When a gearbox's rear plate is off for a motor change, something must keep the gears in. In use the same piece is the rubbing face for the first planets. The datum is the floor of the housing's rear recess.

- Recess: 29.5 mm across, with a 0.5 mm chamfer at its mouth.
- Groove: 30.3 mm across, from the floor to 0.9 mm behind it.
- The rear plate's spigot ends 0.7 mm behind the floor.
- Three planets orbit at 9.6 mm radius; their flat hub faces are 6.4 mm across.
- A motor pinion 11.8 mm across passes through the middle.
- It goes in by hand, from the rear, without tools.
- Greased; 3,000 a year.

Hard spring steel strip gives both a wearing face and the spring to hold itself in. The washer is laser cut from 0.5 mm stock and tumbled, which leaves 0.2 mm of play before the spigot.

The disc is 29.3 mm across. Three fingers are cut into its rim, each 1 mm wide behind a 0.6 mm slot and about 80 degrees long. A barb near each tip reaches 15.08 mm radius, so it closes 0.33 mm to pass the recess and then springs into the groove.

The length keeps the fingers elastic. In the plane, as a straight beam, 1.5 x 206,000 x 1 x 0.33 / 18.8² = 290 MPa, with 18.8 mm from root to barb; at 50 degrees it would be 2.7 times that. The chamfer also pushes the fingers backwards. The total is estimated at 1,040 MPa against about 1,400, to be tested.

The 12.6 mm hole passes the pinion with 0.4 mm all round. The planets' hubs rub between 6.4 and 12.8 mm radius, inside the slots.

The part in CadQuery (millimetres):

```python
"""Thrust washer. Snaps into the housing and keeps the gears in while the rear plate is off.

Origin on the rear face, which meets the spigot 0.7 mm behind the recess's floor; +z toward the gears.
"""

import math

import cadquery as cq

WASHER_D, WASHER_HOLE_D, WASHER_T = 29.3, 12.6, 0.5  # the motor pinion passes through the hole
FINGERS, FINGER_W, FINGER_ANGLE, FINGER_SLOT = 3, 1, 80, 0.6  # spring fingers on the washer's rim
BARB_H, BARB_W, BARB_ANGLE = 0.4, 2, 4  # at their tips

slot_r = (WASHER_D - FINGER_SLOT) / 2 - FINGER_W
slot_inner_r = slot_r - FINGER_SLOT / 2
slot_outer_r = slot_r + FINGER_SLOT / 2


def polar(r, angle, tangential=0):
    """Point at a radius and angle, moved sideways along the tangent."""
    a = math.radians(angle)
    return (
        r * math.cos(a) - tangential * math.sin(a),
        r * math.sin(a) + tangential * math.cos(a),
    )


# Arc slot with round ends, behind one finger
slot = (
    cq.Workplane("XY")
    .moveTo(slot_inner_r, 0)
    .threePointArc((slot_r, -FINGER_SLOT / 2), (slot_outer_r, 0))
    .threePointArc(polar(slot_outer_r, FINGER_ANGLE / 2), polar(slot_outer_r, FINGER_ANGLE))
    .threePointArc(polar(slot_r, FINGER_ANGLE, FINGER_SLOT / 2), polar(slot_inner_r, FINGER_ANGLE))
    .threePointArc(polar(slot_inner_r, FINGER_ANGLE / 2), (slot_inner_r, 0))
    .close()
    .extrude(WASHER_T)
)

# Gaps that free the finger tips
gaps = (
    cq.Workplane("XY")
    .polarArray(slot_r + FINGER_W, 0, 360, FINGERS)
    .rect(2 * FINGER_W, FINGER_SLOT)
    .extrude(WASHER_T)
)

barbs = (
    cq.Workplane("XY")
    .polarArray(WASHER_D / 2, BARB_ANGLE, 360, FINGERS)
    .rect(2 * BARB_H, BARB_W)
    .extrude(WASHER_T)
)

washer = (
    cq.Workplane("XY")
    .circle(WASHER_D / 2)
    .circle(WASHER_HOLE_D / 2)
    .extrude(WASHER_T)
    .union(barbs)
)
for i in range(FINGERS):
    washer = washer.cut(slot.rotate((0, 0, 0), (0, 0, 1), i * 360 / FINGERS))
washer = washer.cut(gaps)

result = washer
```
